Design the cover of a cable box on the side of a welding robot's turret. It also carries the terminal for the welding current.

Positions are (forward of the waist axis, height above the base), in mm.

- The box's flat face is bounded by tangents round six arcs of 14 mm radius, centred on (-66, 204), (72, 202), (98, 222), (98, 266), (56, 284) and (-66, 280).
- M4 threads in the casting: (-70, 202), (-72, 222), (46, 289), (66, 198). Four more, at (-72, 257), (-72, 279), (105, 222) and (105, 244), hold two cable cleats through the cover and take the cables' pull.
- An insulated M16 terminal post passes at (0, 268).
- A rubber block round the harness stands 1.8 mm proud and must be pressed flush.
- The box must breathe through a 70 x 13 mm filter strip centred on (5, 206).
- Spatter outside. 1,500 robots a year, one each.

The cleats' screws run on into the casting, so the cover feels only their clamping, the terminal and the push of the rubber block. A flat 2 mm sheet of DC01 steel is stiff enough for that and shrugs off spatter. It is laser cut, deburred and powder coated, with no bend and no tool.

The outline is that of the casting's face, 192 by 110 mm, so no edge stands out to catch a cable. Eight holes of 4.5 mm serve the four cover screws and the four cleat screws. The terminal has a 16.5 mm hole.

For breathing I cut seven upright slots, 8 by 5 mm at 10 mm pitch. The row is 65 mm long, so the 70 by 13 mm filter covers it with 2.5 mm to spare at each end and at top and bottom.

CAD program (CadQuery, mm):

```python
"""Turret side cover, drawn lying flat: x is forward of the waist axis, y the height above the base, z outward from the casting's face."""

import cadquery as cq

CLEARANCE = {3: 3.4, 4: 4.5, 5: 5.5, 6: 6.6, 8: 9, 10: 11, 16: 18}
COVER_T = 2

CLEAT_SPAN = 22
VENT_SLOTS = 7
VENT_PITCH = 10
VENT_SLOT = (8, 5)
BULKHEAD_D = 16
TURRET_BOX = [(-66, 204), (72, 202), (98, 222), (98, 266), (56, 284), (-66, 280)]
TURRET_BOX_R = 14
TURRET_STUD_AT = (0, 268)
SUPPLY_CLEAT, LEAD_CLEAT = (-72, TURRET_STUD_AT[1]), (105, 233)
TURRET_COVER_SCREWS = [(-70, 202), (-72, 222), (46, 289), (66, 198)]
CLEAT_SCREWS = [(x, y + hand * CLEAT_SPAN / 2) for x, y in (SUPPLY_CLEAT, LEAD_CLEAT) for hand in (-1, 1)]
TURRET_VENTS = (5, 206)

cover = (
    cq.Workplane("XY")
    .polyline(TURRET_BOX)
    .close()
    .offset2D(TURRET_BOX_R, "arc")
    .extrude(COVER_T)
)

# Screw holes and the stud's bulkhead hole
cover = (
    cover.faces(">Z")
    .workplane(origin=(0, 0, COVER_T))
    .pushPoints(TURRET_COVER_SCREWS + CLEAT_SCREWS)
    .hole(CLEARANCE[4])
    .pushPoints([TURRET_STUD_AT])
    .hole(BULKHEAD_D + 0.5)
)

# Row of vent slots
cover = (
    cover.faces(">Z")
    .workplane(origin=(*TURRET_VENTS, COVER_T))
    .rarray(VENT_PITCH, 1, VENT_SLOTS, 1)
    .slot2D(*VENT_SLOT, angle=90)
    .cutThruAll()
)

result = cover
```
